- The standard male adapter on top of a prosthetic foot, as a separate piece in an aluminium housing.
- Datum: the centre of the housing's domed top; z up.
- Above: four faces leaning outward by 12°, 16.5 mm across at the top, 11.3 mm high.
- The receiver's 35.2 mm rim sits on the dome. Its four M8 set screws, at 15 N m, pull the adapter up with about 8 kN.
- Below: a bore 21.5 mm across, down to z = -13.3, opening through a 0.5 mm chamfer into a slot 25 mm wide and 32 mm long. A moving part passes at z = -17.6.
- The adapter goes in from below. The slot's sides must set its faces square and take the leg's twist.
- 1,350 N down with 140 N m of bending, two million times.
- Sweat and rain; every gram counts. 600 a year.

Set screws bite into these faces and sweat sits in the joint, so I want a metal that stands up to sweat and is lighter than steel: titanium. It is grade 5, since the softer grade 2 proves too weak at the neck. The adapter is turned from bar, and the flats and four faces are milled last.

A flange 30 mm across and 3.5 mm thick bears under the housing. About 250 mm² take the 8 kN, some 32 MPa, so no thread is needed. Two flats 24.92 mm apart lie in the slot and square the faces. The collar has 0.06 mm of play for adhesive.

The neck is the weak place, so its root has a 2 mm radius, which leaves 12.6 mm across. While the receiver is tight, its rim shares the bending. If it works loose, 140 N m on the neck gives 416 MPa, and grade 2 yields at about 275. A loose receiver would thus bend a neck of grade 2 under the wearer: the stress is half as high again as grade 2 can take. So the metal is titanium grade 5, which yields at about 830 MPa, about twice the stress, and weighs no more. The screws must still be checked, for step after step on a loose receiver could in time crack even this neck.

A 12 mm hole from below, 10 mm deep, saves 5 g and ends well under the neck.

CAD program (CadQuery, mm):

```python
"""Pyramid, of titanium grade 5: under a loose receiver the neck sees 416 MPa, where grade 2 would yield."""

import math
import cadquery as cq

LEAD_IN, SEAT_LEAD = 0.5, 0.3
DOME_TOP_Z = 32.8
FORK_HALF = 12.5
FORK_Z = 19.5
PYRAMID_TOP, PYRAMID_H, PYRAMID_LEAN, PYRAMID_ROOT_R = 16.5, 11.3, 12, 2
PYRAMID_D, PYRAMID_EDGE_R, PYRAMID_WAIST_D, PYRAMID_WAIST_H, PYRAMID_WAIST_R = 19, 2, 17.6, 6.5, 1.5
COLLAR_SEAT_D, COLLAR_PLAY = 21.5, 0.06  # it slides in from below and leaves the dome free of hoop stress; epoxy fills the play and seals the rim
COLLAR_D, COLLAR_L = COLLAR_SEAT_D - COLLAR_PLAY, DOME_TOP_Z - FORK_Z
FLANGE_D, FLANGE_T, FLANGE_PLAY = 30, 3.5, 0.08  # it takes the receiver's pull of about 8 kN; its two flats lie between the slot's sides, square the faces and take the twist
FLANGE_AF = 2 * FORK_HALF - FLANGE_PLAY
HOLLOW_D, HOLLOW_L = 12, 10


def tan(a):
    return math.tan(math.radians(a))


def drill_point(d):
    return d / 2 / tan(70)


def pyramid_half(z):
    """Half the distance between two faces, z above the collar."""
    return PYRAMID_TOP / 2 - (PYRAMID_H - z) * tan(PYRAMID_LEAN)


def make_pyramid():
    """Its origin is the middle of the collar's top face."""
    r, flange, hollow, end = COLLAR_D / 2, FLANGE_D / 2, HOLLOW_D / 2, -COLLAR_L - FLANGE_T
    pyramid = (
        cq.Workplane("XZ")
        .polyline([(0, end + HOLLOW_L + drill_point(HOLLOW_D)), (hollow, end + HOLLOW_L), (hollow, end), (flange - LEAD_IN, end), (flange, end + LEAD_IN), (flange, -COLLAR_L),
                   (r, -COLLAR_L), (r, -SEAT_LEAD), (r - SEAT_LEAD * tan(30), 0),
                   (PYRAMID_WAIST_D / 2, 0), (PYRAMID_D / 2, PYRAMID_WAIST_H), (PYRAMID_D / 2, PYRAMID_H), (0, PYRAMID_H)])
        .close()
        .revolve(360, (0, 0, 0), (0, 1, 0))
        .faces(">Z").edges("%CIRCLE").fillet(PYRAMID_EDGE_R)
        .edges("%CIRCLE").filter(lambda e: abs(e.radius() - PYRAMID_WAIST_D / 2) < 1e-4)
        .fillet(PYRAMID_WAIST_R)
    )
    # Four leaning faces with a fillet at the root
    cutter = (
        cq.Workplane("XZ")
        .polyline([(pyramid_half(0), 0), (15, 0), (15, PYRAMID_H + 1), (pyramid_half(PYRAMID_H + 1), PYRAMID_H + 1)])
        .close()
        .extrude(15, both=True)
        .edges("|Y").edges("<X").fillet(PYRAMID_ROOT_R)
    )
    for i in range(4):
        pyramid = pyramid.cut(cutter.rotate((0, 0, 0), (0, 0, 1), 90 * i))
    # Two flats on the flange
    return pyramid.intersect(cq.Workplane("XY").box(2 * FLANGE_D, FLANGE_AF, -2 * end + 2))


result = make_pyramid()
```
